Between a robot's tool flange and the square stem of its gripper goes one joining piece. The flange follows ISO 9409-1-80-6-M8: a 50 H7 recess 6 mm deep, six M8 threads on an 80 mm circle, and an 8 H7 dowel hole on that circle, midway between two threads; its face is 100 mm across. The stem's end is a 24.04 mm square, 4.5 mm long, with four M5 threads on a 14 mm square, and a 25 mm square body behind it. Gripper and load weigh 20 kg, and a hard stop bends or twists the joint with up to 113 N m. Every gram counts against the payload. Needed: 300 a year.

Twist decides the stem's side. Four M5 screws at about 7 kN each hold only 4 x 7 kN x 0.15 x 9.9 mm = 42 N m by friction, against 113 N m. So the stem's end is pressed into a square pocket, 24 mm wide and 4 mm deep, and the screws just pull it onto the pocket's floor. The stem's 4.5 mm end is longer than the pocket, so it seats on that floor and not on its shoulder. The corners are drilled out to 4 mm, since a cutter can't leave them sharp.

On the robot's side a pilot of 49.96 mm, 4 mm high, enters the recess. Six 9 mm holes pass the M8 screws, and a pressed dowel sets the angle. The M5 heads are countersunk into the pilot's face, because the recess is only 2 mm deeper.

The disc is 94 mm across, just enough to seat the 13 mm screw heads on their 80 mm circle, and 8 mm thick. It is turned from 6061-T6, light enough for the payload, then drilled and milled.

The part in build123d (millimetres):

```python
"""Adapter."""

import math
from functools import cache
from build123d import *

SLIP = 0.04
PRESS = 0.02
LEAD_IN = 0.5
CLEAR = {2.5: 2.9, 3: 3.4, 4: 4.5, 5: 5.5, 6: 6.6, 8: 9, 10: 11}
SUNK_HEAD = 2.24  # ISO 10642, times the thread
SUNK_BY = 0.5
TOOL_D = 94
TOOL_PCD = 80
TOOL_M = 8
TOOL_SCREWS = 6
TOOL_RECESS = 50
TOOL_PIN = 8
ADAPTER_T, ADAPTER_PILOT = 8, 4
STEM_M = 5
STEM_PITCH = 14
TENON = 24
MORTISE_L = 4
MORTISE_RELIEF = 4
DOWN = (Align.CENTER, Align.CENTER, Align.MAX)
FLIP = Rot(180, 0, 0)


def chamfered(line):
    """Points (diameter, z) of a turned line; a third number breaks that corner by so much."""
    points = []
    for k, (d, z, *edge) in enumerate(line):
        for other in (line[k - 1], line[(k + 1) % len(line)]) if edge else ():
            dr, dz = (other[0] - d) / 2, other[1] - z
            share = edge[0] / math.hypot(dr, dz)
            points.append((d + 2 * dr * share, z + dz * share))
        if not edge:
            points.append((d, z))
    return points


def section(line):
    """The half section of a round piece, to revolve about Z."""
    with BuildSketch(Plane.XZ) as sketch:
        Polygon(*[(d / 2, z) for d, z in chamfered(line)], align=None)
    return sketch.sketch


def circle_of(pcd, count, z, start=0, face=Location()):
    """Places on a bolt circle; holes and screws point down each one's z."""
    return [Rot(0, 0, start + 360 * k / count) * Pos(pcd / 2, 0, z) * face for k in range(count)]


def drill(places, d, depth):
    with Locations(*places):
        Cylinder(d / 2, depth, align=DOWN, mode=Mode.SUBTRACT)


def countersink(places, m, depth):
    """Clearance holes for ISO 10642 heads, which lie SUNK_BY under the face."""
    cone = SUNK_HEAD * m / 2 + SUNK_BY + 1
    drill(places, CLEAR[m], depth)
    with Locations(*[at * Pos(0, 0, 1) for at in places]):
        Cone(1, cone, cone - 1, align=DOWN, mode=Mode.SUBTRACT)


def tool_screws(z):
    return circle_of(TOOL_PCD, TOOL_SCREWS, z, 180 / TOOL_SCREWS, FLIP)


def tool_pin(z):
    return circle_of(TOOL_PCD, 1, z, 0, FLIP)


def stem_screws(z, face=Location()):
    return [Pos(0, 0, z) * at * face for at in GridLocations(STEM_PITCH, STEM_PITCH, 2, 2).local_locations]


def mortise_corners(face):
    return [face * at for at in GridLocations(TENON, TENON, 2, 2).local_locations]


def cut_mortise(face):
    """The stem's end is screwed against its floor; the corners are drilled out."""
    with Locations(face):
        Box(TENON, TENON, MORTISE_L, align=DOWN, mode=Mode.SUBTRACT)
    drill(mortise_corners(face), MORTISE_RELIEF, MORTISE_L)


ADAPTER_MORTISE = Pos(0, 0, -ADAPTER_T) * FLIP


def adapter_line():
    return [(0, -ADAPTER_T), (TOOL_D, -ADAPTER_T, LEAD_IN), (TOOL_D, 0, LEAD_IN), (TOOL_RECESS - SLIP, 0), (TOOL_RECESS - SLIP, ADAPTER_PILOT, LEAD_IN), (0, ADAPTER_PILOT)]


@cache
def make_adapter():
    with BuildPart() as adapter:
        revolve(section(adapter_line()), axis=Axis.Z)
        drill(tool_screws(-ADAPTER_T), CLEAR[TOOL_M], ADAPTER_T)
        drill(tool_pin(-ADAPTER_T), TOOL_PIN - PRESS, ADAPTER_T)
        countersink(stem_screws(ADAPTER_PILOT), STEM_M, ADAPTER_T + ADAPTER_PILOT)
        cut_mortise(ADAPTER_MORTISE)
    return adapter.part


result = make_adapter()
```
